The forearm of a hanging welding robot carries the bending wrist and houses its drive. The datum is the bend axis, x forward. At x −352 it meets a 112 mm steel flange: 66 mm spigot, eight M5 threads on a 102 mm circle, ±6° and ±18° from top and bottom, and 6 mm pins on a 96 mm circle at the sides. The wrist is 72 mm wide, and 73 mm over a round flange 36 to 46 mm ahead of the axis; its rear swings within 85 mm. Its reducer (52 mm spigot, twelve M3 on 64 mm) seats 48 mm to one side; a 52 mm bearing and seal support the other. A bevel gearbox seats at x −108 on four M4 at ±20, ±39 mm; its 60 mm square motor reaches x −264. A belt runs 71.5 mm off centre on the reducer's side, from the gearbox's shaft at x −137.5 past a 28 mm idler, whose eccentric stud is held by an M4 at x −55, z 15.4. Screwed covers close both sides, and cables pass through. The root takes 300 N m bending and 120 N m twist. IP54; 1,500 a year.

It must be light, hollow and stiff across the wrist, so I take A356, gravity die cast round one sand core, aged to T6 and milled.

The front is a fork that holds the wrist on both sides. Its 76 mm gap clears the wrist by 2 mm a side, and the wrist's round flange by 1.5 mm. The tines are 34 mm thick, and both 52 mm bores are cut in one pass, so they line up. Recesses in the outer faces, leaving 15 mm of tine, take belt and cables under the covers; the reducer's seat leaves 10 mm, and the relieved corners at the fork's root 10.5 mm.

Behind the fork the body is 144 mm wide and 92 mm high round the motor, then blends into the round 112 mm root.

The root is screwed on from outside: pockets above and below let a key reach the M5 over a 9 mm flange. At 9 kN each, the screws hold 8 × 9 × 51 × 0.15 = 550 N m by friction, against 120. The spigot centres the arm, and the pins sit in radial slots, so they set only its angle.

The part in build123d (millimetres):

```python
"""Forearm."""

import math
from bisect import bisect
from collections import namedtuple
from functools import cache
from itertools import accumulate
from build123d import *

PX, NX, PY, NY, PZ, NZ = (1, 0, 0), (-1, 0, 0), (0, 1, 0), (0, -1, 0), (0, 0, 1), (0, 0, -1)
Cut = namedtuple("Cut", "kind out at size depth above", defaults=(0, 0))
Bearing = namedtuple("Bearing", "bore outside width")


def sin(degrees):
    return math.sin(math.radians(degrees))


def cos(degrees):
    return math.cos(math.radians(degrees))


def ring(centre, axis, pcd, angles):
    """Places on a pitch circle about an axis."""
    u, v = (PY, PZ) if axis[0] else (PX, PZ) if axis[1] else (PX, PY)
    return [tuple(Vector(centre) + (Vector(u) * cos(a) + Vector(v) * sin(a)) * pcd / 2) for a in angles]


def zero_mark(out, at, size, depth=0.5):
    """One of the two lines that meet when a joint stands at zero. They find the motor's turn; its encoder gives the place within the turn"""
    return Cut("tick", out, [at], size, depth, 0.5)


def dowel_slot(out, at, centre, d):
    """A flange is centred by its pilot. An ISO 2338 m6 dowel only clocks it, in a slot that points at the pilot's centre; its width is held within 0.02"""
    return Cut("slot", out, [at], (d + PILOT_PLAY, d + SLOT_ROOM, tuple((Vector(at) - Vector(centre)).normalized())), DOWEL_DEPTH[d] + 0.5)


FOREARM_LENGTH = 534
DRAFT = 1.5
STOCK = 3
LEAD_IN = 0.5
SLIDE = 0.02
PILOT_PLAY = 0.04
DRILL_POINT = 140
PITCH = {3: 0.5, 4: 0.7, 5: 0.8, 6: 1, 8: 1.25, 10: 1.5, 12: 1.75, 16: 2}
CLEAR = {3: 3.4, 4: 4.5, 5: 5.5, 6: 6.6, 8: 9, 10: 11, 12: 13.5, 16: 18}
DOWEL_DEPTH = {4: 6, 6: 6, 8: 12, 10: 12}  # ISO 2338: half of a dowel's length lies in each piece
SLOT_ROOM = 1  # along a dowel's slot
WELD_NUTS = {3: (4.5, 7.5, 3, 0.55), 4: (6, 9, 3.5, 0.65), 5: (7, 10, 4, 0.7), 6: (8, 11, 5, 0.75), 16: (18.8, 24, 13, 1.8)}  # DIN 929 weld nuts: hole, flats, height, pilot
CLIP_REACH = 9
J5_BEARING = Bearing(40, 52, 7)
J6_BUNDLE = 3.5
J4_OUTPUT_PCD = 77
SPINDLE_X = 170
FOREARM_ROOT = 182
ROOT_D, ROOT_PILOT, ROOT_PCD, ROOT_DOWEL_PCD, ROOT_GRIP, ROOT_POCKET, ROOT_FLOOR = 112, 66, 102, 96, 9, (30, 54, 5.5), 43  # the root flares by 10 above and below, to the size of the steel flange
ROOT_ANGLES = [middle + a for middle in (90, 270) for a in (-18, -6, 6, 18)]
SPINDLE_FACE = FOREARM_ROOT - SPINDLE_X
SPINDLE_SCREWS, J4_DOWELS, J4_OUTPUT_SCREWS = (ring((0, 0, SPINDLE_FACE), PZ, pcd, angles) for pcd, angles in (
    (ROOT_PCD, ROOT_ANGLES), (ROOT_DOWEL_PCD, (0, 180)), (J4_OUTPUT_PCD, [22.5 * (k + 0.5) for k in range(16)])))
ROOT = FOREARM_ROOT - FOREARM_LENGTH
FOREARM_ROWS = [(ROOT - 15, ROOT_D / 2, ROOT_D / 2, 2), (ROOT + ROOT_GRIP, 56.5, ROOT_D / 2, 2), (-320, 58, 50, 2.2), (-295, 64, 46, 2.6), (-260, 77, 46, 3.3), (-220, 90, 46, 4.5), (-180, 95, 46, 5),
                (-100, 95, 46, 5), (0, 95, 44, 5), (16, 95, 43.5, 5), (28, 95, 42.5, 5), (37, 95, 38, 5), (43, 95, 30, 5), (45, 95, 21, 5)]
FOREARM_ROOM = [(ROOT - 40, 30, 30, 2), (-334, 30, 30, 2), (-316, 46, 36, 2.2), (-290, 57, 39, 2.7), (-255, 66, 39, 3.6), (-230, 65, 39, 4.6), (-205, 47, 39, 5), (-146, 44, 38, 6), (-126, 33, 33, 8), (-90, 33, 33, 8)]
FORK_ROOT = -108
FORK_GAP = 38
TINE_FLOOR = 53
TINE_FACE = 72
J5_SHAFT_X = -137.5
IDLER_AT = (-57, 15.4)
IDLER_THROW = 2
J5_SEAT = 48
J5_CASE_D = 70
J5_CASE_SCREWS = ring((0, -J5_SEAT, 0), PY, 64, range(15, 360, 30))
TINE_POCKET = [(0, 0, 24), (-104, 0, 23)]
FORK_SCREWS = [(x, side * z) for x, z in ((30, 28), (-30, 32), (-80, 33)) for side in (-1, 1)] + [(-209, 0)]
FORK_BOLTS = [(-160, -25), (-160, 25)]
TINE_SLOT, TINE_SLOT_X, TINE_WINDOW, TINE_WINDOW_X = (202, 36, 11), -101, (80, 36, 11), -162
BEVEL_SEAT, FORK_RELIEF = 37, 5.5  # the fork's corners are relieved, so that the gearbox's flange lies flat and sealed all round the cored mouth
BEVEL_SCREWS = [(FORK_ROOT, y, z) for y in (-20, 20) for z in (-39, 39)]
TINE_CLIP_SCREW = (-66, TINE_FLOOR, -J6_BUNDLE / 2 - CLIP_REACH)
FOREARM_CUTS = [
    *(cut for out, s, floor in ((NY, -1, J5_SEAT), (PY, 1, TINE_FLOOR)) for cut in (
        Cut("face", out, [(-120, s * TINE_FACE, 0)], (350, 100), 0, 4),
        Cut("pocket", out, [(TINE_SLOT_X, s * TINE_FACE, 0)], TINE_SLOT, TINE_FACE - TINE_FLOOR),
        Cut("bore", out, [(0, s * floor, 0)], J5_BEARING.outside + SLIDE, floor - FORK_GAP + STOCK + 1),
        Cut("tap", out, [(x, s * TINE_FACE, z) for x, z in FORK_SCREWS], 4, 9),
        Cut("tap", out, [(x, s * TINE_FACE, z) for x, z in FORK_BOLTS], 5, 9))),
    Cut("recess", NY, [(0, -TINE_FACE, 0)], J5_CASE_D + 1, TINE_FACE - J5_SEAT),
    Cut("tap", NY, J5_CASE_SCREWS, 3, 7),
    Cut("recess", NY, [(IDLER_AT[0], -TINE_FACE, IDLER_AT[1])], 34, TINE_FACE - TINE_FLOOR),
    Cut("tap", NY, [(IDLER_AT[0] + IDLER_THROW, -TINE_FLOOR, IDLER_AT[1])], 4, 10.5),
    Cut("pocket", NY, [(J5_SHAFT_X + 18, -TINE_FACE, 0)], (82, 48, 22), 7),
    Cut("recess", NY, [(J5_SHAFT_X, -TINE_FLOOR, 0)], 18, 21),
    Cut("recess", PY, [(0, TINE_FACE, 0)], 60, TINE_FACE - TINE_FLOOR),
    Cut("pocket", PY, [(TINE_WINDOW_X, TINE_FLOOR, 0)], TINE_WINDOW, 22),
    Cut("tap", PY, [TINE_CLIP_SCREW], 5, 9),
    Cut("pocket", PZ, [(FORK_ROOT + 90, 0, 47)], (180, 2 * FORK_GAP, 10.5), 94),
    *(cut for out, s in ((PZ, 1), (NZ, -1)) for cut in (
        Cut("pocket", out, [(FORK_ROOT + 6, 0, s * 46.5)], (12, 2 * (BEVEL_SEAT + FORK_RELIEF), FORK_RELIEF), 47),
        Cut("pocket", out, [(ROOT + ROOT_GRIP + ROOT_POCKET[0] / 2, 0, s * ROOT_FLOOR)], ROOT_POCKET, 0, 14))),
    Cut("tap", PX, BEVEL_SCREWS, 4, 10),
    zero_mark(PX, (44, -43, 0), (12, 1)),
    Cut("face", NX, [(ROOT, 0, 0)], (120, 120), 0, 4),
    Cut("bore", NX, [(ROOT, 0, 0)], ROOT_PILOT, 5),
    Cut("drill", NX, ring((ROOT, 0, 0), PX, ROOT_PCD, ROOT_ANGLES), CLEAR[5], ROOT_GRIP + 0.5),
    *(dowel_slot(NX, (ROOT, y, z), (ROOT, 0, 0), 6) for y, z, _ in J4_DOWELS),
]


def seat(at, out, x=None):
    """A place on a face: its Z points out of the face."""
    return Plane(origin=at, x_dir=x or (PY if out[0] else PX), z_dir=out).location


def seats(points, out, lift=0):
    return [seat(p, out) * Pos(0, 0, lift) for p in points]


def wrapped(circles):
    """The outline that runs anticlockwise round circles (x, y, r), on their tangents; a negative radius is a hollow."""
    lines = []
    for (x0, y0, r0), (x1, y1, r1) in zip(circles, [*circles[1:], circles[0]]):
        a = math.atan2(y1 - y0, x1 - x0) - math.acos((r0 - r1) / math.hypot(x1 - x0, y1 - y0))
        n = Vector(math.cos(a), math.sin(a))
        lines.append((Vector(x0, y0) + n * r0, Vector(x1, y1) + n * r1))
    edges = []
    for (a, b), (c, _) in zip(lines, [*lines[1:], lines[0]]):
        edges.append(Edge.make_line(a, b))
        if (c - b).length > 1e-6:
            edges.append(Edge.make_tangent_arc(b, (b - a).normalized(), c))
    face = Face(Wire(edges))
    return face if face.normal_at().Z > 0 else -face


def rounded(corners, inset=0):
    """A polygon of anticlockwise corners (x, y, radius), or the outline that lies inset inside it."""
    points, circles = [Vector(x, y) for x, y, _ in corners], []
    for k, (_, _, r) in enumerate(corners):
        a, b = (points[k - 1] - points[k]).normalized(), (points[(k + 1) % len(points)] - points[k]).normalized()
        centre = points[k] + (a + b) * (r / abs(a.cross(b).Z))
        circles.append((centre.X, centre.Y, math.copysign(r, b.cross(a).Z) - inset))
    return wrapped(circles)


def oblong(x0, x1, y0, y1, r=0):
    return rounded([(x0, y0, r), (x1, y0, r), (x1, y1, r), (x0, y1, r)])


def prism(outline, axis, start, end, taper=0, edge=0):
    """An outline drawn across an axis (y, z for X; x, z for Y; x, y for Z), extruded from start to end with draft, its far edge rounded."""
    out = tuple(abs(a) * math.copysign(1, end - start) for a in axis)
    with BuildPart() as solid:
        extrude(outline.rotate(Axis.X, 180) if out in (NX, PY, NZ) else outline, abs(end - start), dir=PZ)
        if taper:
            draft([f for f in solid.faces() if abs(f.normal_at().Z) < 0.5], Plane.XY, taper)
        if edge:
            fillet(solid.faces().sort_by(Axis.Z)[-1].edges(), edge)
    return seat(tuple(abs(a) * start for a in axis), out) * solid.part


def rod(d, z0, z1, bore=0):
    solid = Solid.make_cylinder(d / 2, z1 - z0, Plane.XY.offset(z0))
    return solid - rod(bore, z0, z1) if bore else solid


def spun(corners):
    """A solid of revolution about Z from (diameter, z) corners."""
    return Solid.revolve(Face(Wire.make_polygon([(d / 2, 0, z) for d, z in corners])), 360, Axis.Z)


def drill_tip(d):
    return d / 2 / math.tan(math.radians(DRILL_POINT / 2))


def cutter(cut):
    """The room that one machined feature takes, below and above its face."""
    kind, out, _, d, depth, above = cut
    if kind in ("face", "pocket", "slit"):
        return prism(oblong(-d[0] / 2, d[0] / 2, -d[1] / 2, d[1] / 2, *d[2:]), PZ, -depth, above)
    if kind == "tick":
        x, y = ((side - min(d)) / 2 for side in d)
        return prism(wrapped([(-x, -y, min(d) / 2), (x, y, min(d) / 2)]), PZ, -depth, above)
    if kind == "slot":
        width, length, along = d
        x, y, _ = Plane(seat((0, 0, 0), out)).to_local_coords(Vector(along) * (length - width) / 2)
        return prism(wrapped([(-x, -y, width / 2), (x, y, width / 2)]), PZ, -depth, above)
    if kind == "spigot":
        return spun([(d[0], 0), (d[1], 0), (d[1], above), (d[0] - 2 * LEAD_IN, above), (d[0], above - LEAD_IN)])
    if kind == "bore":
        return spun([(0, 0), (0, -depth), (d, -depth), (d, -LEAD_IN), (d + 2 * LEAD_IN, 0)])
    if kind == "blind":
        return spun([(0, 0), (0, -depth - drill_tip(d)), (d, -depth), (d, 0)])
    if kind in ("tap", "ream"):
        core, run_out = (d - PITCH[d], 3 * PITCH[d]) if kind == "tap" else (d - 0.2, 1)
        return spun([(0, 0), (0, -depth - run_out - drill_tip(core)), (core, -depth - run_out), (core, -depth), (d, -depth), (d, 0)])
    return rod(WELD_NUTS[d][0] if kind == "nut" else d, -depth, above)


def machine(cuts):
    """Takes machined features out of the part that is being built."""
    tools = [(cut, cutter(cut)) for cut in cuts]
    add([at * tool for cut, tool in tools for at in seats(cut.at, cut.out)], mode=Mode.SUBTRACT)


def section_at(x, half_width, half_height, fullness):
    """A rounded section across X, whose top and bottom lean in from the parting at y = 0 by the draft."""
    lean, edges = math.tan(math.radians(DRAFT)) * half_width, []
    for side in (1, -1):
        turns = [k * math.pi / 400 for k in range(401)]
        rise = [abs(math.sin(t)) ** (2 / fullness) if 0 < k < 400 else 0 for k, t in enumerate(turns)]
        fine = [Vector(x, side * half_width * r, (half_height - lean * r) * math.copysign(abs(math.cos(t)) ** (2 / fullness), math.cos(t))) for t, r in zip(turns, rise)]
        run = [0, *accumulate((b - a).length for a, b in zip(fine, fine[1:]))]
        spots = [(bisect(run, s := run[-1] * k / 16) - 1, s) for k in range(1, 16)]
        points = [fine[0], *(fine[i] + (fine[i + 1] - fine[i]) * ((s - run[i]) / (run[i + 1] - run[i])) for i, s in spots), fine[-1]]
        ways = [Vector(0, way * side * half_width, -lean).normalized() * (run[-1] / 16) for way in (1, -1)]
        edges.append(Edge.make_spline(points, ways, parameters=list(range(17)), scale=False))
    return Wire(edges)


def flowing(rows, count=40):
    """A smooth solid along X, lofted through evenly spaced sections that follow the rows without overshoot."""
    steps = [math.hypot(b[0] - a[0], 2 * max(abs(b[1] - a[1]), abs(b[2] - a[2]))) for a, b in zip(rows, rows[1:])]
    rates = [[(v - u) / h for u, v in zip(a, b)] for a, b, h in zip(rows, rows[1:], steps)]
    slopes = [rates[0], *([2 * p * q / (p + q) if p * q > 0 else 0 for p, q in zip(a, b)] for a, b in zip(rates, rates[1:])), rates[-1]]
    sections = []
    for i in range(count):
        s, k = i * sum(steps) / (count - 1), 0
        while k < len(steps) - 1 and s > steps[k]:
            s, k = s - steps[k], k + 1
        t, h = s / steps[k], steps[k]
        sections.append(section_at(*((1 + 2 * t) * (1 - t) ** 2 * a + t * (1 - t) ** 2 * h * p + t * t * (3 - 2 * t) * b + t * t * (t - 1) * h * q
                                     for a, b, p, q in zip(rows[k], rows[k + 1], slopes[k], slopes[k + 1]))))
    return Solid.make_loft(sections)


@cache
def forearm_pattern():
    with BuildPart() as forearm:
        add(flowing(FOREARM_ROWS))
        side, lean = TINE_FACE + STOCK, (TINE_FACE + STOCK) * sin(1)  # flat sides, and draft on both ends
        back, front = ROOT - STOCK, FOREARM_ROWS[-1][0] - 0.2
        add(prism(rounded([(back, 0, 0), (back + lean, -side, 0), (front - lean, -side, 0), (front, 0, 0), (front - lean, side, 0), (back + lean, side, 0)]), PZ, -60, 60), mode=Mode.INTERSECT)
        for side in (-1, 1):
            add(prism(wrapped(TINE_POCKET), PY, side * (TINE_FACE + 4), side * (TINE_FLOOR + 2), 3, 3), mode=Mode.SUBTRACT)
            add(prism(oblong(-199, -100, -15, 15, 11), PY, side * (TINE_FACE + 4), side * (TINE_FLOOR + 2.5), 3, 3), mode=Mode.SUBTRACT)
    return forearm.part


@cache
def forearm_room():
    """The cored hollow and the gap of the fork."""
    with BuildPart() as room:
        add(flowing(FOREARM_ROOM, 32))
        add(prism(oblong(FORK_ROOT + STOCK, 80, STOCK - FORK_GAP, FORK_GAP - STOCK, 10), PZ, -60, 60))
    return room.part


with BuildPart() as forearm:
    add(forearm_pattern())
    add(forearm_room(), mode=Mode.SUBTRACT)
    machine(FOREARM_CUTS)

result = forearm.part
```
